- Holds two neighbouring disks of a hard drive apart; three in each drive, 3,000,000 a year.
- Disks: aluminium, 25 mm bore, 1.27 mm thick, at 3.8 mm pitch.
- It slips over a steel hub of 24.97 mm diameter.
- A clamp above the pack presses on a ring from 26 to 29 mm diameter with 1400 N, and that force passes through every spacer.
- The tips of the head suspensions swing in to 17.6 mm from the axis.
- 15,000 rpm in clean air: nothing may flake off. Balancing can correct 0.67 g mm for the whole pack.

The pitch less one disk gives the thickness, 2.53 mm. The outside is 29 mm, equal to the clamp's pressure ring, so the force runs straight down the stack and doesn't dish the disks. Over the 152 mm² that each face keeps between its chamfers it makes 9.2 MPa, which is gentle on aluminium, and the suspensions still pass 3 mm away.

What matters most is that the faces are parallel: a wedge of 5 µm across the ring tilts a 70 mm disk by 12 µm from edge to edge. So I turn the ring from tube and grind both faces. Stainless 303 cuts cleanly and needs no plating that could flake.

Square edges would miss the need for clean air: grinding leaves burrs on them that can break off onto the disks. So all four edges have a chamfer, turned deep enough to measure 0.1 mm after grinding, and the ground ring is deburred and washed.

The bore is 25.02 mm. Its 0.05 mm of play lets the 3.4 g ring sit 0.025 mm off centre, about 0.09 g mm, which balancing can absorb.

The part in FreeCAD (millimetres):

```python
"""Spacer."""

import FreeCAD as App
import Part
from FreeCAD import Vector

DISK_T = 1.27
DISK_PITCH = 3.8
SPACER_D, SPACER_BORE, SPACER_T = 29, 25.02, DISK_PITCH - DISK_T
CHAMFER = 0.1  # after grinding; then deburr and wash

outer, bore = SPACER_D / 2, SPACER_BORE / 2
profile = Part.makePolygon([
    Vector(bore + CHAMFER, 0, 0),
    Vector(outer - CHAMFER, 0, 0),
    Vector(outer, 0, CHAMFER),
    Vector(outer, 0, SPACER_T - CHAMFER),
    Vector(outer - CHAMFER, 0, SPACER_T),
    Vector(bore + CHAMFER, 0, SPACER_T),
    Vector(bore, 0, SPACER_T - CHAMFER),
    Vector(bore, 0, CHAMFER),
    Vector(bore + CHAMFER, 0, 0),
])
result = Part.Face(profile).revolve(Vector(0, 0, 0), Vector(0, 0, 1), 360)
Part.show(result)
```
